- Carries an ATX power supply by its end face, inside the rear wall of a computer case.
- Datum: x from the case's centreline, y inward from the wall's outer face, z from the case's lower edge.
- Wall: 1 thick, open over x = -205.5 to -121, z = 11 to 158.7. M3 clearance holes at x = -194.5 and -132, z = 8.1 and 165.8, with the screws driven from outside.
- Supply: 86 x 150 face over x = -207 to -121, z = 10.2 to 160.2; 140 deep, 2.5 kg, no other support. 6-32 threads at (-127, 16.2), (-127, 154.2), (-191, 154.2), (-201, 40.2).
- Its 80 mm fan blows out round (-163, 108.3). Mains socket and switch lie below, within 33 either side of that centre.
- Room: x = -212 to -117.2, z = 3 to 173.
- The mains earth reaches the case here. 3,000 a year.

The supply hangs from its end: 24.5 N at 70 mm is 1.7 N m, which the screws 138 mm apart take with about 12 N of pull. A flat 1.0 mm steel sheet, 92.5 x 167 mm, is enough: the wall's upper screws sit 12 mm above the supply's, and the wall backs its lower edge.

It is turret punched from DC01 and powder coated. Lands where the supply bears stay bare, and so do the M3 threads, because the earth current passes there: from the supply into the plate, then through the wall's screws, whose toothed heads bite on bare seats in the wall.

The opening is a keyhole: an 80 mm circle clears the fan, and a 66 mm wide stem with 8 mm chamfered corners clears socket and switch. The narrowest strip beside the circle is 4.5 mm.

The four supply holes are upright slots, 5.5 x 4 mm, which give the 6-32 screws some height adjustment. The wall's screws run into extruded M3 collars with 2 mm of thread. Collars point inward, so they must miss the supply: the upper pair passes 3.6 mm above its case and the lower pair only 0.1 mm below, so the adjustment is upward only.

CAD program (CadQuery, mm):

```python
"""Supply plate."""

import cadquery as cq

T = 1
COLLAR = 1  # height of an extruded, tapped collar
LOW_ROW = 8.1
PSU_X, PSU_Z = -127, 16.2
PSU_HOLES = [(PSU_X - dx, PSU_Z + dz) for dx, dz in ((0, 0), (0, 138), (64, 138), (74, 24))]  # ATX12V, 6-32
PSU_SLOT = (5.5, 4)
PLATE_X, PLATE_Z = (-211, -118.5), (4, 171)
KEY_X, KEY_Z, KEY_D, KEY_W, KEY_FOOT, KEY_CHAMFER = -163, 108.3, 80, 66, 13, 8
PSU_SCREW_X, PSU_SCREW_Z = (-194.5, -132), 165.8
REAR_SCREW = (3, 0.5, 4, 7, 1.4)

PSU_SEATS = [(x, z) for x in PSU_SCREW_X for z in (LOW_ROW, PSU_SCREW_Z)]


def upright(y):
    return cq.Workplane("XZ", origin=(0, y, 0))


left, right = KEY_X - KEY_W / 2, KEY_X + KEY_W / 2
key = [
    (left, KEY_Z),
    (left, KEY_FOOT + KEY_CHAMFER),
    (left + KEY_CHAMFER, KEY_FOOT),
    (right - KEY_CHAMFER, KEY_FOOT),
    (right, KEY_FOOT + KEY_CHAMFER),
    (right, KEY_Z),
]

plate = (
    upright(2 * T)
    .moveTo(sum(PLATE_X) / 2, sum(PLATE_Z) / 2)
    .rect(PLATE_X[1] - PLATE_X[0], PLATE_Z[1] - PLATE_Z[0])
    .extrude(T)
    .polyline(key)
    .close()
    .cutThruAll()
    .pushPoints([(KEY_X, KEY_Z)])
    .circle(KEY_D / 2)
    .cutThruAll()
    .pushPoints(PSU_HOLES)
    .slot2D(*PSU_SLOT, 90)
    .cutThruAll()
)

# Extruded, tapped collars
plate = (
    plate.pushPoints(PSU_SEATS)
    .circle((REAR_SCREW[0] + T) / 2)
    .extrude(-COLLAR)
    .pushPoints(PSU_SEATS)
    .circle(REAR_SCREW[0] / 2)
    .cutThruAll()
)

result = plate
```
